- Floor of a heated shaker chamber. It catches broken flasks' medium above the drive: at least 2.5 L with the drain shut.
- Positions are (x,y) from the centreline, y rearward; heights are above the bench.
- Chamber walls at x = ±267.5, to which the tray is joined.
- Four table posts, 16 mm in diameter, pass through. Each circles at 10 mm radius about (±102,-112) or (±102,158) and needs 4 mm clearance.
- Round each opening stands a welded tube, 48 mm outside. Its seam should stay clear of small spills.
- Drain fitting with a 7.8 mm neck at (-150,250).
- Partition: rear face at y = 273, lower edge at 119 mm; it must drip into the tray. The motor begins at y = 278.
- Console in front at y = -237.
- Moving parts: screw heads up to 100 mm below, the table's skirt from 126 mm above. Allow 6 mm for insulation underneath.
- 80 °C, detergent, ethanol. Build: 1,500 a year.

Folded corners would be seams to leak, so the tray is pressed in one piece from 1 mm stainless. At 1,500 a year that pays for a punch and die. The rim is only 12 mm high, and with 12 mm corners the sheet can be drawn in one stroke.

The tray fills the width between the walls, 535 mm, and is 511 mm deep. Its rear wall stands at y = 275, behind the partition and in front of the motor, so drips from the partition land inside. The inside measures 533 x 509 x 11 mm, or 2.98 L. The raised seats and tubes take about 0.1 L, which leaves 2.9 L.

A post sweeps 18 mm from the opening's centre, so with 4 mm to spare the openings are 44 mm. Round each one the floor rises 5 mm to a flat ring 50 mm across. The 48 mm tube stands on it with 1 mm left for the weld, and a shallow spill doesn't reach the seam. The seats' sloping sides let the press form them with the rim. An 8 mm hole takes the drain's neck.

CAD program (build123d, mm):

```python
"""Spill tray. Its underside is at z = 0 here, which is 110 mm above the bench."""

from build123d import *

SIDES = (-1, 1)  # left, right
CUT, STANDING = Mode.SUBTRACT, (Align.CENTER, Align.CENTER, Align.MIN)
WALL_X = 267.5
LINER_T = 1
TRAY_H = 12
TRAY_Y = (-236, 275)
TRAY_OPENING = 44
TRAY_RIM = 5
DRAIN = (-150, 250)
ORBIT_Y = 23
POSTS = (204, 270)


def corners(size):
    return [Pos(i * size[0] / 2, j * size[1] / 2) for i in SIDES for j in SIDES]


def rod(d, z0, z1, mode=Mode.ADD):
    with Locations((0, 0, (z0 + z1) / 2)):
        Cylinder(d / 2, abs(z1 - z0), mode=mode)


def holes(places, d, depth=4):
    with Locations(*places):
        rod(d, -depth, depth, CUT)


def tray_form(inset, top):
    """The room above the tray's underside (inset 0) or above its inner face (inset one thickness)."""
    with BuildPart() as form:
        with BuildSketch(Plane.XY.offset(inset)):
            with Locations((0, sum(TRAY_Y) / 2)):
                RectangleRounded(2 * (WALL_X - inset), TRAY_Y[1] - TRAY_Y[0] - 2 * inset, 12 - inset)
        extrude(amount=top - inset)
        fillet(form.edges().group_by(Axis.Z)[0], 4 - inset)
        with Locations(*(Pos(0, ORBIT_Y, inset) * p for p in corners(POSTS))):  # raised seats for the collars
            Cone(TRAY_OPENING / 2 + 15, TRAY_OPENING / 2 + 3, TRAY_RIM, align=STANDING, mode=CUT)
    return form.part


with BuildPart() as tray:
    add(tray_form(0, TRAY_H))
    add(tray_form(LINER_T, TRAY_H), mode=CUT)
    holes([Pos(0, ORBIT_Y) * p for p in corners(POSTS)], TRAY_OPENING, TRAY_H)
    holes([DRAIN], 8)

result = tray.part
```
